A removable dust container slides down into a robot cleaner. Its front then faces a fixed frame, and air must pass between the two without leaking. You design the seal.

From the centre of the opening: both parts have the same opening, 56 mm wide and 11 mm high, with corners of 2.5 mm. Round it, the container offers a flat face at least 4.6 mm wide, and the frame one of at least 6 mm. The faces are 2 mm apart, but the container's play lets this vary from 1.5 to 2.5 mm.

A ramp on the container leads it over the seal in the last part of its way down. The user should hardly feel it: the full container weighs only about 6 N. The pressure inside is up to 5,000 Pa below the room's, and fine dust passes. One per robot, 100,000 a year.

A soft seal can take up 1 mm of play without holding the container off its seat. Polyurethane foam pushes back with only about 5 kPa when squeezed. But the common kind has open cells, and at 5,000 Pa air would seep through the ring itself. The sheet is therefore a fine-celled sealing grade of polyurethane, chosen just as soft. It is squeezed least in the 2.5 mm gap, and its leak there must be measured before the ring is made in numbers.

The ring is 3 mm thick. In the usual 2 mm gap it gives up a third; at 2.5 mm it is still squeezed by 0.5 mm, and at 1.5 mm it is pressed to half. A 2 mm sheet would lose contact at the wide end of that range.

The ring is 4.5 mm wide, which uses nearly all of the container's flat face. Its area is about 650 mm², so it pushes with some 3 N, little enough for the container to slide home.

It is flat, with a plain window that matches the opening, so a steel-rule die cuts it in one stroke. It is bonded to the frame, where it stays in place when the container is lifted out.

The part in CadQuery (millimetres):

```python
"""Inlet gasket."""

import cadquery as cq

PORT_X0 = -47
PORT_X1 = 9
PORT_Z0 = 38
PORT_Z1 = 49
PORT_SEAT = 4.5
FOAM_T = 3  # fine-celled sealing grade of polyurethane, about 5 kPa when squeezed; common open-celled foam would leak


def port_prism(grow, thickness):
    """The opening, widened all round by grow. Its centre lies at (-19, 43.5), not at the origin; y points up, and z from the frame toward the container."""
    return (
        cq.Workplane("XY")
        .center((PORT_X0 + PORT_X1) / 2, (PORT_Z0 + PORT_Z1) / 2)
        .rect(PORT_X1 - PORT_X0 + 2 * grow, PORT_Z1 - PORT_Z0 + 2 * grow)
        .extrude(thickness)
        .edges("|Z")
        .fillet(2.5 + grow)
    )


def make_inlet_gasket():
    return port_prism(PORT_SEAT, FOAM_T).cut(port_prism(0, FOAM_T))


result = make_inlet_gasket()
```
